- The part of a furniture handle that the fingers hold. Datum: its pivot, 15 mm out from a wooden face.
- It hangs in a slot 3.5 mm wide, cut through a 12 mm ball. The slot's floor is 4 mm behind the pivot.
- It turns on a fixed 2 mm pin, swings out when pulled and must fall back by its own weight.
- Behind it lies a rosette 20 across and 4 thick. Some hang above cupboard doors whose upper edge is 69 below the pivot; the drop must end above that.
- 100 N along its length when pulled.
- Period style, handled every day indoors.
- 720 a year.

It should feel heavy, fall back freely and wear smooth. Solid brass C360, turned from bar and polished, does that; two milled flats and one cross hole finish it.

The flats make an eye 3 mm thick, with 0.25 mm each side in the slot. Its 3.5 mm radius clears the slot's floor by 0.5. The hole is 2.5 mm on a 2 mm pin, loose enough to drop by weight. Between the flats the 7 mm round has a section of 20.3 mm². Across the hole 20.3 - 2.5 x 3 = 12.8 mm² of brass remains, so 100 N gives 7.8 MPa.

The flats end 6.5 mm below the pivot, where a collar begins. That clears the 6 mm radius of the ball at any angle.

Below the collar a slim stem flares to a ring and a bulb 16 mm across, about 35 mm down, where the fingers grip. Hanging, the bulb stays 7 mm off the wood. A small finial ends the drop 49 mm below the pivot.

CAD program (FreeCAD, mm):

```python
"""Drop."""

import math

import FreeCAD as App
import Part
from FreeCAD import Vector

PLAY = 0.5
EYE_D = 7
EYE_T = 3
EYE_L = 6.5
PIVOT_D = 2
DROP_L, BULB_D, RING_Z = 49, 16, -34.5
SIDES = (-1, 1)


def line(start, end):
    return Part.LineSegment(Vector(start[0], 0, start[1]), Vector(end[0], 0, end[1])).toShape()


def arc(start, end, radius):
    """Minor arc in the XZ plane; bulges away from the axis if radius > 0, towards it if < 0."""
    a, b = Vector(start[0], 0, start[1]), Vector(end[0], 0, end[1])
    chord = b - a
    sag = abs(radius) - math.sqrt(radius**2 - (chord.Length / 2) ** 2)
    side = Vector(-chord.z, 0, chord.x).normalize() * math.copysign(sag, radius)
    return Part.Arc(a, (a + b) * 0.5 + side, b).toShape()


def turned_drop():
    """Hangs along -z from its pivot: eye, collar, flared stem, ring, bulb and finial."""
    eye, bulb = EYE_D / 2, BULB_D / 2
    edges = [
        arc((0, eye), (eye, 0), eye),
        line((eye, 0), (eye, -EYE_L)),
        line((eye, -EYE_L), (5, -EYE_L - 1.5)),
        line((5, -EYE_L - 1.5), (5, -EYE_L - 2.5)),
        arc((5, -EYE_L - 2.5), (eye, -13), -6),
        arc((eye, -13), (bulb - 1.5, RING_Z + 2.5), -55),
        line((bulb - 1.5, RING_Z + 2.5), (bulb, RING_Z + 1)),
        line((bulb, RING_Z + 1), (bulb, RING_Z)),
        line((bulb, RING_Z), (bulb - 0.5, RING_Z - 1)),
        arc((bulb - 0.5, RING_Z - 1), (3.5, 5.5 - DROP_L), bulb),
        arc((3.5, 5.5 - DROP_L), (3.5, 3 - DROP_L), -1.4),
        arc((3.5, 3 - DROP_L), (2, -DROP_L), 4),
        line((2, -DROP_L), (0, -DROP_L)),
        line((0, -DROP_L), (0, eye)),
    ]
    return Part.Face(Part.Wire(edges)).revolve(Vector(0, 0, 0), Vector(0, 0, 1), 360)


drop = turned_drop()
for s in SIDES:
    width = EYE_D - EYE_T / 2
    drop = drop.cut(
        Part.makeBox(
            width,
            BULB_D,
            EYE_L + EYE_D,
            Vector(s * (EYE_D + EYE_T / 2) / 2 - width / 2, -BULB_D / 2, -EYE_L),
        )
    )
drop = drop.cut(
    Part.makeCylinder((PIVOT_D + PLAY) / 2, EYE_T, Vector(-EYE_T / 2, 0, 0), Vector(1, 0, 0))
)

result = drop
Part.show(result)
```
